Shoes stand toe down in a tilting bin, and this board closes the low end beneath them.

- It fits between two plastic end plates, 558 mm apart, in slots 12.4 mm wide.
- Each plate has a hole for a 3.5 × 16 mm screw, whose tip reaches 13 mm into the board's end. The hole is 45 mm behind the board's front edge.
- That front edge sits 4 mm deep in a groove along the door, 13 mm wide and 5 mm deep.
- Behind the screw holes the board must reach at least 35 mm, to catch the toes.
- It may have to carry all the bin's shoes, 50 N, without a lasting sag.
- Shoes may be damp. The buyer fits it and should not be able to get it the wrong way round.
- 60,000 a year.

A 12 mm MDF board suits both the 12.4 mm slots and the 13 mm groove, with room for paint against damp shoes. It is sawn from strip, trimmed to 558 mm, drilled in a jig and painted.

Held at its ends alone, it would bend 5 × 50 × 558³ / (384 × 2,500 × 12,960) = 3.5 mm under 50 N, and MDF creeps further with time. The door's groove carries the front edge along its whole length, so the board needs no extra thickness.

The width follows from fitting either way round. With the screw 45 mm behind the front edge, a 90 mm board has its pilots in the middle of each end, and turning it over or end for end changes nothing. The pilots are 2.5 mm across and 15 mm deep, 2 mm beyond the screw's tip. All four long edges are rounded to 1 mm, which helps the board into the groove and holds paint.

The part in CadQuery (millimetres):

```python
"""Flap floor."""

import cadquery as cq

EDGE_R = 1
SCREW_PILOT = 2.5
FRONT_W = 564
WALL = 3
SHELF_T = 12
SHELF_L = FRONT_W - 2 * WALL
FLOOR_W = 90
SHELF_PILOT_DEPTH = 15
width = FLOOR_W

board = (
    cq.Workplane("XY")
    .box(SHELF_L, width, SHELF_T, centered=(True, False, True))
    .edges("|X")
    .fillet(EDGE_R)
)
for end in ("<X", ">X"):
    board = (
        board.faces(end)
        .workplane(centerOption="CenterOfBoundBox")
        .hole(SCREW_PILOT, SHELF_PILOT_DEPTH)
    )

result = board
```
